Design the fixed part of a drone's left rear wing. It folds forward 90° about a vertical pivot. Datum: pivot axis and wing underside.
- Pivot: a 40 mm flange under the root, a 16.88 mm spigot, and four M3 screws on a 30 mm circle at 45°, reaching 4.5 mm in.
- The right wing's root sweeps past 5.5 mm above the datum. With both wings folded, the right elevon's horn hangs down to 2 mm above the datum; seen on this wing as it lies open, that is 18 to 32 mm ahead of the pivot axis and 40 to 41.5 mm out.
- Folded, it lies in a 124 mm bore with its underside 46.5 mm below the bore's centre.
- Elevon: hinged 17 mm aft, from 38 to 535 mm out, trailing edge 40 mm aft.
- Servo bracket on top, 29.4 to 35.4 mm out: M3 screw from below 30 mm aft, 2.5 mm dowel 24 mm aft.
- The bracket's toe reaches down 14.6 to 19.6 mm aft. The elevon's horn, 40 to 41.5 mm out, reaches down from 14.8 mm aft and runs under the elevon to 32 mm aft.
- Lift of 29 N at mid-span.
- Sea air; 200 a year.

The bore sets the chord: 46.5 mm below its centre it is 2 × √(62² − 46.5²) = 82 mm wide, so wing and elevon together take 80 mm.

I mill the wing from 7075 plate and anodise it. The root is a flat disc of 21 mm radius, 5 mm thick, which leaves 0.5 mm to the other wing. Outboard the crown falls from 4.8 to 3.4 mm, and the underside is hollowed for camber. The rear edge is cut straight, 0.15 mm ahead of the hinge line.

A slot of 7.3 × 18.4 mm lets the bracket's toe and the horn through. Beside it the root narrows to 31 mm, as its front edge is cut back to 17 mm ahead of the pivot to clear the right elevon's horn when folded. At the slot's inner end the lift makes 29 × 0.238 = 6.9 N m, and 31 × 5²/6 = 129 mm³ gives 53 MPa. Further out, where the section is thinner, I estimate some 60 MPa. Both are low for 7075.

A lobe behind the slot carries the bracket's countersunk screw and its press-fitted dowel.

The part in CadQuery (millimetres):

```python
"""Left rear wing."""

import math
import cadquery as cq

LEFT = -1
LEAD_IN = 0.3
PRESS = 0.02
CLEAR = {2: 2.4, 2.5: 2.9, 3: 3.4, 4: 4.5}
SINK_D = 6.8  # countersink for ISO 10642 M3
REAR_CHORD = 80
REAR_HALF = 535
ROOT_T = 5
ROOT_R = 21
NOSE_T = 0.9
TRAIL_T = 0.6
LAND = 4
PEAK, RAMP = 0.36, 0.62  # chord fractions of the crown and of the start of the straight rear face
REAR_ROOT = 46
LOBE = (36, 36.5)
REAR_ROWS = [(-22, 8, 7.5, 7, 0), (38, 8, 7.5, 7, 0), (62, 4.8, 2.2, TRAIL_T, 0), (150, 4.4, 2.2, TRAIL_T, 1.4), (330, 3.4, 2.2, TRAIL_T, 1.5), (REAR_HALF + 1, 3.4, 2.2, TRAIL_T, 1.8)]
HINGE_X = 17
HINGE_GAP = 0.3
HINGE_NOTCH = ((14, 21.3), (25.6, 44))
FLANGE_PCD = 30
PILOT_D = 17
FLANGE_SCREWS = 4
BRACKET_S = 29.4
BRACKET_T = 6
BRACKET_SCREW_X, BRACKET_DOWEL_X, BRACKET_DOWEL_D = 30, 24, 2.5


def turned(profile):
    """A solid of revolution about z from (radius, z) corners."""
    return cq.Workplane("XZ").polyline(profile).close().revolve(360, (0, 0, 0), (0, 1, 0))


def seat(d, z0, z1):
    """The room of a through seat along z, with a lead-in at both mouths."""
    r = d / 2
    return turned([(0, z0), (r + LEAD_IN, z0), (r, z0 + LEAD_IN), (r, z1 - LEAD_IN), (r + LEAD_IN, z1), (0, z1)])


def wing_curves(chord, row, hollow_end):
    """Control points (x, z) of a section: two curves and a straight ramp on top, and the hollow underneath."""
    _, crown, ramp, trail, camber = row
    x = lambda f: (f - 0.5) * chord
    slope = (trail - ramp) / (1 - RAMP)
    a, b = x(0) + LAND, hollow_end - LAND
    return ([(x(0), NOSE_T), (x(0.05), NOSE_T + 0.7 * (crown - NOSE_T)), (x(0.2), crown), (x(PEAK), crown)],
            [(x(PEAK), crown), (x(PEAK + 0.1), crown), (x(RAMP - 0.08), ramp - 0.08 * slope), (x(RAMP), ramp)],
            [(x(RAMP), ramp), (x(1), trail)],
            [(b, 0), (a + 0.62 * (b - a), 0.95 * camber), (a + 0.25 * (b - a), 1.65 * camber), (a, 0)])


def wing_panel(side, chord, rows, hollow_end):
    wires = []
    for row in rows:
        curves = [[cq.Vector(x, side * row[0], z) for x, z in curve] for curve in wing_curves(chord, row, hollow_end)]
        trail, nose = cq.Vector(chord / 2, side * row[0], 0), cq.Vector(-chord / 2, side * row[0], 0)
        wires.append(cq.Wire.assembleEdges([
            cq.Edge.makeBezier(curves[0]),
            cq.Edge.makeBezier(curves[1]),
            cq.Edge.makeLine(*curves[2]),
            cq.Edge.makeLine(curves[2][-1], trail),
            cq.Edge.makeLine(trail, curves[3][0]),
            cq.Edge.makeBezier(curves[3]),
            cq.Edge.makeLine(curves[3][-1], nose),
            cq.Edge.makeLine(nose, curves[0][0]),
        ]))
    return cq.Workplane(obj=cq.Solid.makeLoft(wires, True))


def root_tangent(x, s, way):
    """Where a line from the corner (x, s) touches the round root."""
    a = math.atan2(s, x) + way * math.acos(ROOT_R / math.hypot(x, s))
    return ROOT_R * math.cos(a), ROOT_R * math.sin(a)


def rear_plate(side):
    """The outline of the wing, as thick as its root."""
    c, cut, neck = REAR_CHORD / 2, HINGE_X - HINGE_GAP / 2, 4 - ROOT_R
    inner = [(neck, REAR_ROOT), (neck, math.sqrt(ROOT_R ** 2 - neck ** 2))]
    xs, ss = HINGE_NOTCH
    tx, ts = root_tangent(LOBE[0], 26, -1)
    notch = (
        cq.Workplane("XY")
        .center(sum(xs) / 2, side * sum(ss) / 2)
        .slot2D(ss[1] - ss[0], xs[1] - xs[0], 90)
        .extrude(ROOT_T)
    )
    return (
        cq.Workplane("XY")
        .moveTo(tx, side * ts)
        .lineTo(LOBE[0], side * 26)
        .lineTo(LOBE[0], side * LOBE[1])
        .lineTo(cut, side * LOBE[1])
        .lineTo(cut, side * REAR_HALF)
        .lineTo(-c, side * REAR_HALF)
        .lineTo(-c, side * REAR_ROOT)
        .lineTo(neck, side * REAR_ROOT)
        .lineTo(neck, side * inner[1][1])
        .threePointArc((0, -side * ROOT_R), (tx, side * ts))
        .close()
        .extrude(ROOT_T)
        .edges("|Z")
        .filter(lambda e: any(math.dist((e.Center().x, side * e.Center().y), p) < 0.01 for p in inner))
        .fillet(3.2)
        .cut(notch)
    )


side = LEFT
panel = wing_panel(side, REAR_CHORD, REAR_ROWS, HINGE_X - HINGE_GAP / 2)
s = side * (BRACKET_S + BRACKET_T / 2)

part = rear_plate(side).intersect(panel).cut(seat(PILOT_D, 0, ROOT_T))
part = part.cut(
    cq.Workplane("XY")
    .polarArray(FLANGE_PCD / 2, 45, 360, FLANGE_SCREWS)
    .circle(1.5)  # M3
    .extrude(ROOT_T)
)
part = (
    part.copyWorkplane(cq.Workplane("YX", origin=(BRACKET_SCREW_X, s, 0)))
    .pushPoints([(0, 0)])
    .cskHole(CLEAR[3], SINK_D, 90)
)
part = part.cut(
    cq.Workplane("XY")
    .center(BRACKET_DOWEL_X, s)
    .circle((BRACKET_DOWEL_D - PRESS) / 2)
    .extrude(ROOT_T)
)

result = part
```
